Five times a year we need the floor of a motor controller's housing, which also takes the heat of two motor bridges, 17 A rated and 40 A peak each. It stands on a 3 mm sheet, fixed from below by four M4 × 8 screws at x −58 and 22, y −26 and 14 from the housing's centre. A cover of 168 × 74 mm with 7 mm corners stands on its rim, 5 mm above the sheet. The circuit board, 160 × 66 mm, has its underside at 9 mm and is held at x ±75, y ±28 by M3 screws from above that end 1 mm above the sheet, and by two pegs in the cover that press on it at x −50 and 16, y −15. Its hot parts lie over a strip centred at y −6, where a soft heat pad of 136 × 18 × 2.5 mm must be squeezed to 2 mm. Solder pins reach 1.4 mm below the board. The robot works in dry rooms.

The floor has to draw heat from a strip of the board and spread it over its whole area. Aluminium 6061 conducts well, and milling puts plate, posts and land in one piece, with no joint in the heat's path.

The plate is 5 mm thick, which gives the M4 screws 5 mm of thread after the 3 mm sheet and leaves 4 mm of air under the board for its solder pins.

Four 8 mm posts rise to 9 mm and carry the board. Their M3 threads are 8 mm long, because the screws go on down into the plate.

Under the hot parts a land of 140 × 22 mm rises to 8 mm. A pocket 1 mm deep in its top has its floor at 7 mm, so the 2.5 mm pad is squeezed to 2 mm once the screws and the cover's pegs hold the board down. The pocket's rim keeps the pad from creeping sideways and stays 1 mm below the board.

CAD program (FreeCAD, mm):

```python
"""Module base. The heat sink: four posts carry the board, and a land takes the bridges' heat."""

import FreeCAD as App
import Part
from FreeCAD import Vector

MODULE_SIZE = (168, 74, 34)
MODULE_CORNER = 7
MODULE_BASE = 5
MODULE_POST = 8
MODULE_FIXINGS = [(x, y) for x in (-58, 22) for y in (-26, 14)]
POWER_BOARD_Z = 9
POWER_PAD = (140, 22, -6)
PAD_ROOM = 2
POWER_HOLES = [(x, y) for x in (-75, 75) for y in (-28, 28)]


def rounded_rectangle(length, width, radius):
    x, y = length / 2 - radius, width / 2 - radius
    corners = [(x, y, 0), (-x, y, 90), (-x, -y, 180), (x, -y, 270)]
    arcs = [
        Part.makeCircle(radius, Vector(cx, cy, 0), Vector(0, 0, 1), start, start + 90)
        for cx, cy, start in corners
    ]
    edges = []
    for arc, following in zip(arcs, arcs[1:] + arcs[:1]):
        edges += [arc, Part.makeLine(arc.Vertexes[-1].Point, following.Vertexes[0].Point)]
    return Part.Face(Part.Wire(edges))


def module_outline(inset=0):
    return rounded_rectangle(MODULE_SIZE[0] - 2 * inset, MODULE_SIZE[1] - 2 * inset, MODULE_CORNER - inset)


def pad_outline(play=0):
    return rounded_rectangle(POWER_PAD[0] - 4 + 2 * play, POWER_PAD[1] - 4 + 2 * play, 4 + play)


base = module_outline().extrude(Vector(0, 0, MODULE_BASE))
posts = [Part.makeCylinder(MODULE_POST / 2, POWER_BOARD_Z, Vector(x, y, 0)) for x, y in POWER_HOLES]
land = rounded_rectangle(*POWER_PAD[:2], 3).extrude(Vector(0, 0, POWER_BOARD_Z - 1))
land.translate(Vector(0, POWER_PAD[2], 0))
base = base.multiFuse(posts + [land]).removeSplitter()

pocket = pad_outline(0.1).extrude(Vector(0, 0, PAD_ROOM))
pocket.translate(Vector(0, POWER_PAD[2], POWER_BOARD_Z - PAD_ROOM))
base = base.cut(pocket)

for x, y in POWER_HOLES:
    base = base.cut(Part.makeCylinder(3 / 2, POWER_BOARD_Z + 2, Vector(x, y, -1)))
for x, y in MODULE_FIXINGS:
    base = base.cut(Part.makeCylinder(4 / 2, MODULE_BASE + 2, Vector(x, y, -1)))

result = base.removeSplitter()
Part.show(result)
```
